The outermost spray pipe on each side of a field boom feeds three nozzles and sticks out past the boom's last support. Distances are from the breakaway hinge, outward.

Clips grip it at 100 and 176 mm; each is 16 mm wide. Clamp-on nozzle bodies, 22 mm wide, sit at 120, 570 and 1,020 mm and draw from below. Clips and nozzles are bought for 16 mm pipe. Both ends take welded-in fittings with a 14 mm spigot, 14 mm long. A hose loops from the inner end past the hinge, so keep the first 80 mm free for it.

It carries crop chemicals at 7 bar. If it meets a post, up to 8 N acts on its outer end while the hinge gives way. The nozzles should not droop visibly. 100 a year.

Clips, nozzles and spigots together call for 16 x 1 tube. I choose 304: it resists the chemicals, takes the welded fittings and is stiff enough to hang free, where plastic pipe would sag.

The pipe runs from 90 to 1,050 mm, so it is 960 mm long. Each end leaves the 14 mm spigot clear of the nearest outlet: the outer spigot ends 16 mm from the last nozzle's centre.

Beyond the second clip 866 mm hangs free. Full of water and with its nozzles, it droops about 2 mm. A post's 8 N makes 7 N m at the clip; with 166 mm³ that is 42 MPa, far below yield at about 205.

Three 6 mm outlets are drilled in the bottom wall only, 450 mm apart, the middle one at mid-length. The pipe is therefore the same end for end and serves either side of the boom.

The part in FreeCAD (millimetres):

```python
"""Tip pipe, along x about its own middle, z up. TIP_PIPE and the nozzles' places count from the boom's middle; the breakaway hinge is at 1680 there."""

import FreeCAD as App
import Part
from FreeCAD import Vector

PIPE_D = 16
PIPE_WALL = 1
NOZZLE_PITCH = 450
OUTLET_D = 6
DIVIDER_X = -85
TEES_X = (DIVIDER_X - 35, DIVIDER_X + 35)
TIP_PIPE = (1770, 2730)
CENTRE_NOZZLES, WING_NOZZLES = [k * NOZZLE_PITCH for k in (-1, 0, 1)], [k * NOZZLE_PITCH for k in range(2, 7)]


def pipe_outlets(span):
    """A hole under each nozzle and behind each tee that stands between the pipe's ends."""
    middle, on = sum(span) / 2, lambda places: [x for x in places if span[0] < x < span[1]]
    nozzles = [Part.makeCylinder(OUTLET_D / 2, 5, Vector(x - middle, 0, -PIPE_D / 2), Vector(0, 0, 1)) for x in on(CENTRE_NOZZLES + WING_NOZZLES)]
    return nozzles + [Part.makeCylinder(OUTLET_D / 2, 5, Vector(x - middle, -PIPE_D / 2, 0), Vector(0, 1, 0)) for x in on(TEES_X)]


span = TIP_PIPE
length = span[1] - span[0]
start = Vector(-length / 2, 0, 0)

part = Part.makeCylinder(PIPE_D / 2, length, start, Vector(1, 0, 0))
part = part.cut(Part.makeCylinder(PIPE_D / 2 - PIPE_WALL, length, start, Vector(1, 0, 0)))
for outlet in pipe_outlets(span):
    part = part.cut(outlet)

result = part
Part.show(result)
```
